We need the frame that rolls behind a small drone camera and lets it tilt. Origin: where the axes cross; x is tilt, y rearward is roll, z up.

- Camera: 24 wide, 20.6 high; drives 70° up to 100° down and needs stops 2° beyond.
- Roll motor: face at y 15.5, two M1.6 screws at z ±4.8, hollow shaft of 4 mm bore bringing the leads. Peak 10 mN m.
- Tilt motor, right side: 15.4 across, 4.6 thick, located by a 6 mm boss.
- Bearing, left side: 8 mm outside, 2.5 wide, with a loose turn of the camera's lead beside it.
- Fixed tab: from y 13.6 back and z 11.6 up; it must catch you at ±37° of roll, its flanks being cut for a top edge 8 mm above the axis.

Leads must reach both sides, and each side gets a cover later. The floor is 21 mm below the axis. Build 100,000 a year, as light as you can.

The roll motor has to accelerate this part, so it is thin-walled PC-ABS, injection moulded along the roll axis with a slide from each side. Two housings flank the camera, joined by a 1.4 mm back plate that screws to the roll motor. The walls are 1.1 to 1.4 mm.

The inner faces stand 12.4 mm from the centre, about 0.4 mm clear of the camera. The housings end at 18.8 mm, which leaves room for the tilt motor on the right and for the bearing and the lead's loose turn on the left. They are round about the tilt axis, 10.3 mm in radius, and taper to 16 mm high at the back, where the top edge meets the fixed tab.

The gap for the camera is cut so that walls remain above and below it. The camera's own top and bottom land on these at 72° up and 102° down, so no separate stop is needed. A shouldered bore of 8.1 mm takes the bearing and a 6.1 mm hole takes the tilt motor's boss; both have 0.1 mm of play and are glued in. A 2.2 x 5.4 mm slot on each side lets the leads into the housings.

The model, in CadQuery:

```python
"""Gimbal yoke."""

import math
import cadquery as cq

DRAFT = 0.6
M16_CLEAR = 1.9
TILT_RANGE = (-72, 102)
CAMERA_R = 10.3
YOKE_X = (12.4, 18.8)
YOKE_BACK = 8
YOKE_PLATE = (14.1, 15.5)
YOKE_WALL = 1.2
ROLL_SHAFT = (5, 4)
YOKE_SLOT = (12.9, 2.2, 5.4)  # the leads' way into a housing: y, width, height
ROLL_ROTOR_SCREWS = [(0, 4.8), (0, -4.8)]
BEARING = (5, 8, 2.5)


def slope(degrees):
    return math.tan(math.radians(degrees))


def tangent(a, b):
    """The two ends of the straight from one round (x, y, radius) to the next."""
    dx, dy = b[0] - a[0], b[1] - a[1]
    out = math.atan2(dy, dx) - math.acos((a[2] - b[2]) / math.hypot(dx, dy))
    return [(x + r * math.cos(out), y + r * math.sin(out)) for x, y, r in (a, b)]


def belt(work, rounds, by=0):
    """A closed wire laid round circles like a belt, moved inward by so much."""
    rounds = [(x, y, r - by) for x, y, r in rounds]
    runs = [tangent(a, b) for a, b in zip(rounds, rounds[1:] + rounds[:1])]
    work = work.moveTo(*runs[0][0])
    for (_, q), after in zip(runs, runs[1:] + runs[:1]):
        work = work.lineTo(*q).tangentArcPoint(after[0], relative=False)
    return work.close()


def across(x):
    """The side view's plane (y, z) at that x."""
    return cq.Workplane("YZ", origin=(x, 0, 0))


def yoke_side():
    """Side view of a yoke housing: a round about the tilt axis that runs back to the plate."""
    return [(0, 0, CAMERA_R), (YOKE_PLATE[1] - 2, 2 - YOKE_BACK, 2), (YOKE_PLATE[1] - 2, YOKE_BACK - 2, 2)]


def yoke_room():
    """The hollow in the right housing, widening toward its open side."""
    start, by = YOKE_X[0] + YOKE_WALL, YOKE_WALL + 0.1
    depth = YOKE_X[1] + 1 - start
    room = belt(across(start), yoke_side(), by).workplane(offset=depth)
    return belt(room, yoke_side(), by - depth * slope(DRAFT)).loft(ruled=True)


def yoke_edge(y):
    """How high the yoke's sloping top lies there."""
    p, q = tangent(*yoke_side()[:2])
    return -p[1] - (q[1] - p[1]) * (y - p[0]) / (q[0] - p[0])


def tilt_stop(angle):
    """The line (y, z) of the camera's top or bottom at that end of its tilt, from outside the yoke to the inside of its wall."""
    turn, out = math.radians(abs(angle)), -math.copysign(1, angle)
    y = lambda z: (CAMERA_R - 0.15 - z * math.cos(turn)) / math.sin(turn)
    return [(y(z), out * z) for z in (12, yoke_edge(y(YOKE_BACK)) - YOKE_WALL)]


def yoke_fork():
    """The gap between the housings, where the camera tilts; the walls left above and below it are the tilt's stops."""
    face, (up, down) = YOKE_PLATE[0], map(tilt_stop, TILT_RANGE)
    side = [(-12, -12), *down, (face, YOKE_WALL - YOKE_BACK + 0.3), (face, YOKE_BACK - YOKE_WALL - 0.3), *up[::-1], (-12, 12)]
    near = YOKE_X[0] - 0.1
    far = near + (face + 12) * slope(0.55)
    gap = cq.Workplane("XY").polyline([(-far, -12), (far, -12), (near, face), (-near, face)]).close().extrude(12, both=True)
    return gap.intersect(across(0).polyline(side).close().extrude(20, both=True))


(inner, outer), (face, back) = YOKE_X, YOKE_PLATE
room = yoke_room()
yoke = (
    belt(across(-outer), yoke_side())
    .extrude(2 * outer)
    .cut(yoke_fork())
    .cut(room)
    .cut(room.mirror("YZ"))
)

# the bearing's boss
yoke = yoke.union(across(inner + 0.6).circle((BEARING[1] + 2.4) / 2).extrude(YOKE_WALL + BEARING[2] - 0.6))

# The ways through the housings' inner walls: motor seat, bearing seat, two slots for the leads.
y, width, height = YOKE_SLOT
slot = across(inner - 0.5).center(y, 0).slot2D(height, width, 90).extrude(2.5)
yoke = (
    yoke.cut(across(-inner - 2).circle(6.1 / 2).extrude(2.5))
    .cut(across(inner - 0.5).circle((BEARING[1] - 1.2) / 2).extrude(2.5))
    .cut(across(inner + YOKE_WALL).circle((BEARING[1] + 0.1) / 2).extrude(5 - YOKE_WALL))
    .cut(slot)
    .cut(slot.mirror("YZ"))
)

# the roll motor's screws and shaft, through the plate
plate = cq.Workplane("XZ", origin=(0, back + 1, 0))
depth = back - face + 2
yoke = (
    yoke.cut(plate.pushPoints(ROLL_ROTOR_SCREWS).circle(M16_CLEAR / 2).extrude(depth))
    .cut(plate.circle((ROLL_SHAFT[1] + 0.5) / 2).extrude(depth))
)

result = yoke
```
